- Purpose: stop cream from spraying out through the loose joint between a separator's cover and the wall it rests on.
- Datum: that joint's plane.
- The wall below has a bore of 111.4 mm; the cover is lifted off it by hand every day.
- This piece is joined to the cover's sloping underside, which is about 1.2 mm above the joint at radius 55.4 mm.
- Cream flies outward from a neck of 20 mm radius, at about 21 m/s and 7 mm below the joint.
- The cream's way out is an opening in the wall. Its upper edge is 11.4 mm below the joint, and it is about 20 mm high.
- Milk contact; 1,500 a year.

Cream hits the wall 7 mm below the joint and would creep up into it. A plain ring hung inside the wall takes the hit and lets the cream drip off lower down.

It reaches 14 mm below the joint, so the stream strikes it halfway. It overlaps the outlet opening by only 2.6 mm, which leaves most of the opening free. Upward it stands 1.2 mm above the joint to meet the cover's underside for welding, so the ring is 15.2 mm high.

The outside diameter is 110.9 mm. That gives 0.25 mm a side in the wall, enough for the cover to lift off by hand, and it centres the cover as well.

A strip of 0.8 mm stainless 304 is cut, rolled, welded at its seam and polished. A plain cylinder needs no forming tool.

The model, in CadQuery:

```python
"""Cover skirt. Its lower edge is at z = 0, so the joint's plane is at z = 14; BAND_TOP (the joint) and SKIRT_LOW (this edge) are heights above the bench."""

import cadquery as cq

SHEET, NEST = 0.8, 0.25  # NEST: a side, between pieces that are stacked
BAND_R = 56.5
BAND_TOP = 290
SKIRT_LOW = 276

BAND_IN = BAND_R - SHEET
COVER_SKIRT = (BAND_IN - NEST, BAND_TOP + 1.2 - SKIRT_LOW)  # the cream strikes it, and drips off far under the cover's joint


def skirt(r, height):
    return cq.Workplane("XY").circle(r).circle(r - SHEET).extrude(height)


result = skirt(*COVER_SKIRT)
```
